Two push-buttons on a robot vacuum's circuit board must be worked from outside, through the top shell and the loose lid above it. Design the piece that the user presses. Datum: underside of the shell's top.
- Shell and lid share an opening with round ends, 18.6 x 52.2 mm. The lid's outer face is 5.6 mm above the datum.
- The buttons stand 24 mm apart on the opening's long axis, with their tips 6.8 mm below the datum and the board's face 11.8 mm below it.
- Two pegs, 3 mm thick and 3 mm long, point down from the shell, 62 mm apart on the same axis.
- Splashes and dust must not pass through the opening.
- It is fitted by hand from below, without screws or glue.
- 50,000 a year.

One piece of silicone can be key, spring and seal together, so there are no separate caps to rattle or leak. It is pressed in a simple two-part mould.

The raised pad is 18 x 51.6 mm, which leaves 0.3 mm all round in the opening. It rises 5.6 mm to lie level with the lid, and tapers 3 degrees so that the lid drops over it easily.

Underneath it is hollow, with a 1.3 mm skin on top that gives under a finger. Two 4 mm stems hang from that skin, 24 mm apart, and end 0.2 mm short of the buttons, so nothing is pressed at rest.

A flange 1.2 mm thick lies against the underside of the shell to close the gap round the opening. Its ends carry 2.7 mm holes, which stretch over the 3 mm pegs and hold the keypad while the shell is turned over for assembly.

In use, six legs hold the flange up, 3 x 4 mm and 11 mm long, three along each long side. With the two pegs alone, a finger that presses beside a stem pushes it off the shell and opens the seal. The legs stand on bare board 10.6 mm below the flange, and the 0.4 mm by which they are squeezed presses it to the shell with about 6.5 N, in silicone of 2.5 MPa (72 mm2 x 2.5 MPa x 0.4 / 11). The board bends a little under them, but some 5 N remain, and a finger works such buttons with 2 to 3 N. The board's designer is asked to keep a spot of 4 x 5 mm bare under each leg.

CAD program (build123d, mm):

```python
"""Keypad, in the robot's frame: z points down, the datum (underside of the shell's top) is z = CEILING_Z, and the opening's middle is x = -112, y = 0."""

import math
from build123d import *

WALL = 2.6
DRAFT = 0.6
TOP_Z = -65
CEILING_Z = TOP_Z + WALL
LID_Z = TOP_Z - 3
BOARD_Z = -49
BOARD_T = 1.6
KEYS = (-112, -12), (-112, 12)


def polar(length, angle, start=(0, 0)):
    return start[0] + length * math.cos(math.radians(angle)), start[1] + length * math.sin(math.radians(angle))


def bearing(a, b):
    return math.degrees(math.atan2(b[1] - a[1], b[0] - a[0]))


def discs(d, *points):
    with BuildSketch() as sketch:
        with Locations(*(points or [(0, 0)])):
            Circle(d / 2)
    return sketch.sketch


def wrap(points, radii):
    """A band drawn round circles, which are listed anticlockwise."""
    ends = list(zip(points, radii))
    normals = [bearing(a, b) - math.degrees(math.acos((ra - rb) / math.dist(a, b))) for (a, ra), (b, rb) in zip(ends, ends[1:] + ends[:1])]
    with BuildSketch() as sketch:
        with BuildLine():
            for k, (at, r) in enumerate(ends):
                come, go, (ahead, r_ahead) = normals[k - 1], normals[k], ends[(k + 1) % len(ends)]
                ThreePointArc(polar(r, come, at), polar(r, come + (go - come) % 360 / 2, at), polar(r, go, at))
                Line(polar(r, go, at), polar(r_ahead, go, ahead))
        make_face()
    return sketch.sketch


def drafted(sketch, z0, z1, draft=DRAFT, at=None):
    """The sketch drawn from z0 to z1, narrowing on its way; it has its own size at z0, or at the height given."""
    neutral = Plane((0, 0, z0 if at is None else at), z_dir=(0, 0, z1 - z0))
    prisms = [Solid.extrude(face.moved(Pos(0, 0, z0)), (0, 0, z1 - z0)) for face in sketch.faces()]
    return [prism.draft([f for f in prism.faces() if abs(f.normal_at().Z) < 0.5], neutral, draft) if draft else prism for prism in prisms]


def pad(sketch, z0, z1, draft=DRAFT, at=None, on=Location(), mode=Mode.ADD):
    add([on * solid for solid in drafted(sketch, z0, z1, draft, at)], mode=mode)


def pocket(sketch, z0, z1, draft=DRAFT, at=None, on=Location()):
    pad(sketch, z0, z1, draft, at, on, Mode.SUBTRACT)


def holes(d, points, z0, z1, on=Location()):
    pocket(discs(d, *points), z0, z1, 0, on=on)


def keypad_outline(grow=0):
    return wrap([(x, 1.4 * y) for x, y in KEYS], [9 + grow] * 2)


def keypad_pegs():
    return [(KEYS[0][0], y) for y in (-31, 31)]


def keypad_legs():
    """Under the flange's long sides, clear of the hollow."""
    with BuildSketch() as sketch:
        with Locations(*[(KEYS[0][0] + x, y) for x in (-9.3, 9.3) for y in (-15, 0, 15)]):
            Rectangle(3, 4)
    return sketch.sketch


with BuildPart() as keypad:
    pad(keypad_outline(), CEILING_Z, LID_Z, 3)
    pad(wrap(keypad_pegs(), [4] * 2) + keypad_outline(2), CEILING_Z, CEILING_Z + 1.2, 0)
    pocket(keypad_outline(-1.4), CEILING_Z + 1.2, LID_Z + 1.3, 3)
    pad(discs(4, *KEYS), LID_Z + 1.3, BOARD_Z - BOARD_T - 5.2, 1.5)
    holes(2.7, keypad_pegs(), CEILING_Z, CEILING_Z + 1.2)
    # drawn free, 0.4 mm longer than their room: the board squeezes them, and they press the flange to the shell
    pad(keypad_legs(), CEILING_Z + 1.2, BOARD_Z - BOARD_T + 0.4, at=CEILING_Z + 6.7)

result = keypad.part
```
